Background: a tiny 6 V motor has two brushes that press on its commutator from opposite sides.

Requirements:
- The commutator is 2 mm across, with a clear track 1.6 mm long, and turns at up to 13,000 rpm both ways.
- The brush is mounted on a flat terminal, whose face is parallel to the commutator's axis and 3.5 mm from it.
- It touches the commutator in a plane square to that face, 1 mm from the axis.
- The terminal has two 0.4 mm pegs, 0.75 and 1.65 mm from that plane, on the axis's side of it.
- Contact force about 0.035 N; current up to 0.36 A.
- Contact should survive a worn or slightly uneven track.
- Dry indoor air. 400,000 are needed a year, two to a motor.

So light a force calls for a thin leaf spring that is also the contact. I stamp and bend it from 0.06 mm phosphor bronze, 1 mm wide, and plate it with silver for a low contact resistance.

The root lies on the terminal, with two 0.43 mm holes for the pegs. A bend of 0.3 mm inside radius turns the leaf up along the contact plane, and it runs 0.9 mm past the axis. The program draws the leaf as it stands against the commutator. The tool must bend it 4 degrees past square, toward the axis, so that the free leaf stands 0.24 mm over the contact plane at the axis's height; made square as drawn, it would touch without force.

The force follows from the arm. Width and thickness give 1 x 0.06³ / 12 = 1.8e-5 mm⁴. Pushed back 0.24 mm at 3.5 mm from the root, the leaf presses with 3 x 110,000 x 1.8e-5 x 0.24 / 3.5³ = 0.033 N. The stress at the root is then about 200 MPa, which this bronze bears as a spring.

A 0.15 mm slit forks the upper half of the leaf. Each finger follows the track by itself, so one can keep contact while the other hops.

CAD program (build123d, mm):

```python
"""Brush. Its root lies on z = 0, on the terminal; the forked leaf stands up from it, with its working face at x = 0.

It is drawn as the commutator holds it; free, the leaf leans 4 degrees toward -x."""

from build123d import *

play = 0.03
tab_pitch = 7.3
tab_t = 0.3
brush_t = 0.06
brush_w = 1
brush_bend = 0.3
brush_root = 2.1
brush_tip = 0.9
brush_slit = 0.15
peg_d = 0.4
peg_y = (-0.65, 0.25)
commutator_d = 2
brush_reach = (tab_pitch - tab_t) / 2 + brush_tip
brush_holes = [(y - commutator_d / 2, 0) for y in peg_y]

with BuildPart() as part:
    with BuildSketch(Plane.XZ) as side:
        Polygon((-brush_root, 0), (brush_t, 0), (brush_t, brush_reach), (0, brush_reach), (0, brush_t), (-brush_root, brush_t), align=None)
        fillet(side.vertices().sort_by_distance((0, brush_t, 0))[0], brush_bend)
        fillet(side.vertices().sort_by_distance((brush_t, 0, 0))[0], brush_bend + brush_t)
    extrude(amount=brush_w / 2, both=True)
    with BuildSketch(Plane.YZ):
        with Locations((0, brush_reach)):
            SlotOverall(brush_reach, brush_slit, rotation=90)
    extrude(amount=brush_t, mode=Mode.SUBTRACT)
    with Locations(*brush_holes):
        Hole((peg_d + play) / 2)

result = part.part
```
